Staff tilt the head rest of a treatment table by hand. This housing covers its drive and keeps fingers out. Datum: the tilt axis, with x toward the crown, y from the centre plane and z up.

- Frame side plates: outer faces y ±178.8, x 36 to 419, z −48 to 97; tapped M3 at (x, z) 46, 12; 46, −40; 409, −40; 409, 78.
- From each, a 6 mm tongue runs back to x 16, z −26 to 30.
- A plate slides overhead, underside z 103. Its front edge stands at x 34 and draws 50 mm toward the crown. A separate lid on the frame, top z 99.5, closes the housing there from x 36 to 80.
- A 57 mm motor hangs down through the housing at x 223, y −22.
- A lug, 6 × 36 mm, also hangs down, at x 260, y 169.8.
- Leads enter from below at x 111, y 110, in a grommet for a 25 mm hole.
- A tilt sensor stands at x 176, y 110 on two M3 screws, 26 mm apart along x.
- A separate cover closes the crown end at x 422.
- Keep it light. 60 a year.

Every gram here is lifted by hand, so the box is 1.2 mm 5052 aluminium: about 1 kg, where steel of that gauge would weigh nearly 3. The alloy folds well at a radius of one thickness.

One laser-cut blank gives the floor and three walls. The crown end stays open for its cover. At 360 mm outside width the walls lie flat on the frame plates and are held by the M3 screws. The walls end 3.5 mm below the sliding plate, too little for a finger. Where the plate has drawn away from the front, the lid keeps fingers out.

The box has to come up from below, past everything that hangs down. So the notches for the tongues are open at the top, and the lug's slot is 38 × 8 mm, wider than the lug anywhere. The motor's hole is 62 mm, which leaves 2.5 mm all round.

The holes for grommet and sensor are cut in the same laser pass.

CAD program (OpenSCAD, mm):

```openscad
/* Head box. Its origin is the middle of the floor's underside, at x 228, y 0, z -52 from the tilt axis, with the axes pointing the same way.
BOX_X and BOX_Z count from the table's own origin, where the tilt axis lies at HINGE_X, HINGE_Z. */

$fn = 96;
eps = 0.01;

SHEET = 1.2;
LUG_T = 6;  // thickness of the lug that hangs through the floor
CLEAR_3 = 3.4;  // clearance hole
CELL = [51, 19, 51];  // S-beam load cell,
CELL_NUT = 5;  // its lock nut,
CELL_EYE = 21;  // and the eye up to its pin
CELL_REACH = CELL[2] + CELL_NUT + CELL_EYE;
MOTOR_D = 56;
MOTOR_AT = [22, 60];
HINGE_X = 614;
HINGE_Z = 748;
HEAD_T = 6;
BOX_X = [648, 1036];
BOX_W = 360;
BOX_Z = [696, 847.5];
HEAD_Y = BOX_W / 2 - SHEET;  // outer face of the head frame
BOX_SCREWS = [[46, 12], [46, -40]];
BOX_END_SCREWS = [[409, -40], [409, 78]];
BOX_GROMMET = [725, 110];
PLUG_GROMMET_D = 25;
HEAD_CROSS_X = [700, 1027];  // inner faces
TILT_SENSOR_AT = [790, 110];
TILT_SENSOR_BOLTS = 26;
GAS_LUG_Y = HEAD_Y - HEAD_T - LUG_T;  // inner face of the lug
GAS_HIGH_X = 874;
SIDES = [-1, 1];  // near, far

HEAD_PLATE_X = (BOX_X[0] + BOX_X[1]) / 2;
BEND = 2 * SHEET;  // outside radius of their folds
CORNER_EAR = SHEET - 0.3;  // a wall between two others ends this far past the floor
NECK_MOTOR_AT = [HEAD_CROSS_X[0] + CELL_REACH + MOTOR_AT[1], -MOTOR_AT[0]];
TILT_SENSOR_SCREWS = [for (s = SIDES) [TILT_SENSOR_AT[0] + s * TILT_SENSOR_BOLTS / 2, TILT_SENSOR_AT[1]]];

length = BOX_X[1] - BOX_X[0] - 2 * BEND;
width = BOX_W - 2 * BEND;
height = BOX_Z[1] - BOX_Z[0];

// Hole through the floor.
module floor_hole(d, place) {
    translate([place[0], place[1], -eps])
        cylinder(d = d, h = SHEET + 2 * eps);
}

// A wall along X, folded up at a radius of one thickness from a sheet that lies on z = 0 and ends at y = 0. Ears close the corners.
module flange(length, height, ear = 0, t = SHEET) {
    // the fold, with a tab into the sheet and one into the wall
    rotate([90, 0, 90])
        linear_extrude(height = length, center = true)
            polygon(concat(
                [[-t, 0]],
                [for (a = [-90:3.75:0]) [2 * t * cos(a), 2 * t + 2 * t * sin(a)]],
                [[2 * t, 3 * t], [t, 3 * t]],
                [for (a = [0:-3.75:-90]) [t * cos(a), 2 * t + t * sin(a)]],
                [[-t, t]]
            ));
    translate([-length / 2 - ear, t, 2 * t])
        cube([length + 2 * ear, t, height - 2 * t]);
}

module end_wall() {
    difference() {
        translate([-length / 2, 0, 0])
            rotate(90)
                flange(width, height, CORNER_EAR);
        // the tongues of the head frame pass here
        for (s = SIDES)
            translate([-length / 2 - BEND - 5, s * (HEAD_Y - 3.5) - 3.5, 22])
                cube([10, 7, height]);
    }
}

module head_box() {
    difference() {
        union() {
            translate([-length / 2, -width / 2, 0])
                cube([length, width, SHEET]);
            for (s = SIDES)
                translate([0, s * width / 2, 0])
                    rotate(90 - 90 * s)
                        flange(length, height, BEND);
            end_wall();
        }
        // the end cover closes it here
        translate([length / 2, -BOX_W / 2 - 1, -1])
            cube([BEND + 1, BOX_W + 2, height + 2]);
        for (p = concat(BOX_SCREWS, BOX_END_SCREWS))
            translate([HINGE_X + p[0] - HEAD_PLATE_X, 0, HINGE_Z + p[1] - BOX_Z[0]])
                rotate([90, 0, 0])
                    cylinder(d = CLEAR_3, h = BOX_W + 2 * eps, center = true);
        for (p = TILT_SENSOR_SCREWS)
            floor_hole(CLEAR_3, [p[0] - HEAD_PLATE_X, p[1]]);
        floor_hole(MOTOR_D + 6, [NECK_MOTOR_AT[0] - HEAD_PLATE_X, NECK_MOTOR_AT[1]]);
        floor_hole(PLUG_GROMMET_D, [BOX_GROMMET[0] - HEAD_PLATE_X, BOX_GROMMET[1]]);
        // the gas spring's lug passes here
        translate([GAS_HIGH_X - HEAD_PLATE_X, GAS_LUG_Y + LUG_T / 2, -eps])
            linear_extrude(height = SHEET + 2 * eps)
                offset(r = 1)
                    square([38 - 2, LUG_T + 2 - 2], center = true);
    }
}

head_box();
```
